A robot wheel's axle runs in this part, which also closes the outer end of the box round the axle's coupling to its gearmotor. Take its inner face, on the axle line, as datum. Two 6002 ball bearings (15 × 32 × 9 mm) sit at 2 to 11 and 25 to 34 mm, with a spacer between their inner rings, which the axle holds between its shoulder at 34 mm and its circlip at 1 to 2 mm; a turning axle flange 56 mm across begins at 41 mm, and the wheel's middle is at 62 mm. Side walls 60 mm apart fix to it with M4 screws 4 mm from the datum, heights −5 and 26, located by 3 mm dowels at −20 and 19. A shock's M4 screw enters each side at 9 mm, height −12, and a lid at height 32 takes one M3 screw at 4 mm. The wheel brings 200 N upward and, at worst, 132 N fore or aft and 132 N sideways at 76 mm radius, either way. Yearly need: 1,200.

In the upright plane the outer bearing takes (200 × 55.5 + 132 × 76) / 23 = 919 N and the inner one 719 N the other way, so the two seats must be truly in line. I mill the part from solid 6061-T6 and put both bearings in one 32 mm bore, cut from one side.

A lip 2 mm thick, bored 27 mm, stops the inner bearing. A circlip groove, 33.7 mm across at 34 mm, holds the outer one. Between them they take side thrust in both directions. The 27 mm bore stays clear of the turning inner ring.

The bearings reach far beyond the screws, so only a round nose goes out with them: 40 mm across and ending at 38 mm, 3 mm short of the axle's flange. Its wall is 4 mm, and 3.15 at the groove.

The plate itself is 60 × 64 × 13 mm, thick enough to hold the shock's thread at 9 mm. Side threads are 9 deep and dowel seats 5. Threads and seats are masked for anodising.

CAD program (build123d, mm):

```python
"""Bearing plate. Both bearings lie in one bore, between its lip and its circlip.
The part's z runs outward along the axle from the inner face, and its y is up. Constants such as BEARING_PLATE_X count from the robot's middle."""

import math
from build123d import *

WHEEL_D = 152
AXLE_Z = WHEEL_D / 2
BREAK = 0.5  # lead-in chamfers
CARRIER_W = 60
CARRIER_X0 = 182
CARRIER_LOW = -32
MOTOR_PLATE_T = 8
BEARING_PLATE_T = 13
BEARING_PLATE_X = 241
PLATE_HIGH = -CARRIER_LOW
CHEEK_SCREW_X, CHEEK_SCREW_Z, CHEEK_TAP = (CARRIER_X0 + MOTOR_PLATE_T / 2, 245), (-5, 26), 9
PIN_D = 3
PIN_IN = 5
PIN_Z = (-20, 19)
LID_TAP = 9
BEARING_D = 32
BEARING_W = 9
BEARING_LIP = 2
LIP_BORE = 27
BEARING_X = BEARING_PLATE_X + BEARING_LIP
BEARING_GAP, NOSE_D, NOSE_X = 14, 40, 279
BEARING_END = BEARING_X + 2 * BEARING_W + BEARING_GAP
CIRCLIP_GROOVE = 33.7
CIRCLIP_SLOT = 1.3
SHOCK_X = 250
SHOCK_TOP = 165
SHOCK_L = 101
SHOCK_FOOT = SHOCK_TOP - SHOCK_L - AXLE_Z
UP = (Align.CENTER, Align.CENTER, Align.MIN)


def stepped(*steps):
    """Half section for a revolve about z, from steps of (diameter, z from, z to)."""
    with BuildSketch(Plane.XZ) as half:
        for d, z0, z1 in steps:
            with Locations((0, min(z0, z1))):
                Rectangle(d / 2, abs(z1 - z0), align=(Align.MIN, Align.MIN))
    return half.sketch


def rims(part, *circles):
    """The round edges about z at (diameter, z)."""
    return [e for e in part.edges().filter_by(GeomType.CIRCLE) for d, z in circles
            if abs(2 * e.radius - d) < 1e-3 and (e.arc_center - Vector(0, 0, z)).length < 1e-3]


def drilled(d, depth):
    """Half section of a blind hole that runs along +z, with the drill's point."""
    with BuildSketch(Plane.XZ) as half:
        Polygon((0, 0), (d / 2, 0), (d / 2, depth), (0, depth + d / 2 * math.tan(math.radians(31))), align=None)
    return half.sketch


def edge_taps(screw_z, lid_z, more=()):
    """Tapped holes in the edges of a carrier's end plate: (place, way in, thread, depth)."""
    sides = [((side * CARRIER_W / 2, y, z), (-side, 0, 0), 4, CHEEK_TAP) for side in (-1, 1) for y, z in [*[(y, screw_z) for y in CHEEK_SCREW_Z], *more]]
    return sides + [((0, PLATE_HIGH, lid_z), (0, -1, 0), 3, LID_TAP)]


def edge_seats(pin_z):
    """Reamed holes for the dowels in an end plate's edges: (place, way in, diameter, depth)."""
    return [((side * CARRIER_W / 2, y, pin_z), (-side, 0, 0), PIN_D, PIN_IN) for side in (-1, 1) for y in PIN_Z]


BEARING_PLATE_SEATS = edge_seats(CHEEK_SCREW_X[1] - BEARING_PLATE_X)
BEARING_PLATE_TAPS = edge_taps(*[CHEEK_SCREW_X[1] - BEARING_PLATE_X] * 2, [(SHOCK_FOOT, SHOCK_X - BEARING_PLATE_X)])
COARSE = {3: 0.5, 4: 0.7, 5: 0.8, 6: 1}  # pitches


def tapped(d, depth):
    """Half section of a blind tapped hole that runs along +z, with its deeper core hole and the drill's point."""
    core, drilled = (d - COARSE[d]) / 2, depth + 3 * COARSE[d]
    with BuildSketch(Plane.XZ) as half:
        Polygon((0, 0), (d / 2, 0), (d / 2, depth), (core, depth), (core, drilled), (0, drilled + core * math.tan(math.radians(31))), align=None)
    return half.sketch


def end_plate(thickness, taps, seats):
    with BuildPart() as plate:
        with Locations((0, CARRIER_LOW)):
            Box(CARRIER_W, PLATE_HIGH - CARRIER_LOW, thickness, align=(Align.CENTER, Align.MIN, Align.MIN))
        for at, way, d, depth in taps:
            revolve(Plane(at, z_dir=way) * tapped(d, depth), Axis(at, way), mode=Mode.SUBTRACT)
        for at, way, d, depth in seats:
            revolve(Plane(at, z_dir=way) * drilled(d, depth), Axis(at, way), mode=Mode.SUBTRACT)
    return plate.part


groove, end = BEARING_END - BEARING_PLATE_X, NOSE_X - BEARING_PLATE_X
with BuildPart() as plate:
    add(end_plate(BEARING_PLATE_T, BEARING_PLATE_TAPS, BEARING_PLATE_SEATS))
    Cylinder(NOSE_D / 2, end, align=UP)
    revolve(stepped((LIP_BORE, 0, BEARING_LIP), (BEARING_D, BEARING_LIP, end), (CIRCLIP_GROOVE, groove, groove + CIRCLIP_SLOT)), Axis.Z, mode=Mode.SUBTRACT)
    chamfer(rims(plate, (BEARING_D, end)), BREAK)

result = plate.part
```
